Four feet keep a bench carousel for pipettes still while its upper part is turned by hand.

- Each foot goes into a 6 mm hole in a flat plastic plate 2 mm thick. The hole opens to 7.2 mm over the lower 1 mm.
- It is pushed in by hand from below, without glue, and must stay in when the stand is dragged or lifted.
- The base's rim hangs 0.5 mm below the plate and must clear the bench by at least 1.5 mm.
- The plate's edge is 13.6 mm from the hole's centre; the foot must not show beyond it.
- There is 4 mm of free height above the plate.
- Load: up to 13 N on one foot, when the full stand rests on two.
- Bench tops are wiped with water and 70% ethanol, at 5 to 40 °C.
- 80,000 a year.

The foot must grip a smooth bench and squeeze through a hole smaller than its own barb, so it is a soft rubber. Silicone stands up to ethanol and is pressed to shape in a closed mould.

The pad is 25 mm across, nearly all the width that the plate's edge allows, and 2.5 mm thick, which lifts the rim 2 mm off the bench. Its lower edge is rounded by 1 mm.

The stem is 6 mm thick and 2 mm long, to match the plate. Above it a barb stands out 0.5 mm all round, so it is 7 mm wide over a 6 mm hole. That holds the foot in, yet is small enough to strip from the mould without a split cavity. From the barb the stem tapers to 4.8 mm, which finds the hole by itself. It ends 2.5 mm above the plate, within the free height.

The model, in CadQuery:

```python
"""Foot."""

import cadquery as cq

COVER_Z = 2.5
COVER_T = 2
BALLAST_Z = COVER_Z + COVER_T
FOOT_D = 25
FOOT_STEM = 6
FOOT_BARB = 0.5

pad, stem, barb, top = FOOT_D / 2, FOOT_STEM / 2, FOOT_STEM / 2 + FOOT_BARB, BALLAST_Z + 2.5
foot = (
    cq.Workplane("XZ")
    .polyline([
        (0, 0), (pad - 0.5, 0), (pad, COVER_Z), (stem, COVER_Z), (stem, BALLAST_Z), (barb, BALLAST_Z),
        (barb, BALLAST_Z + 0.5), (stem - 0.6, top), (0, top),
    ])
    .close()
    .revolve(360, (0, 0, 0), (0, 1, 0))
    .faces("<Z")
    .edges()
    .fillet(1)
)

result = foot
```
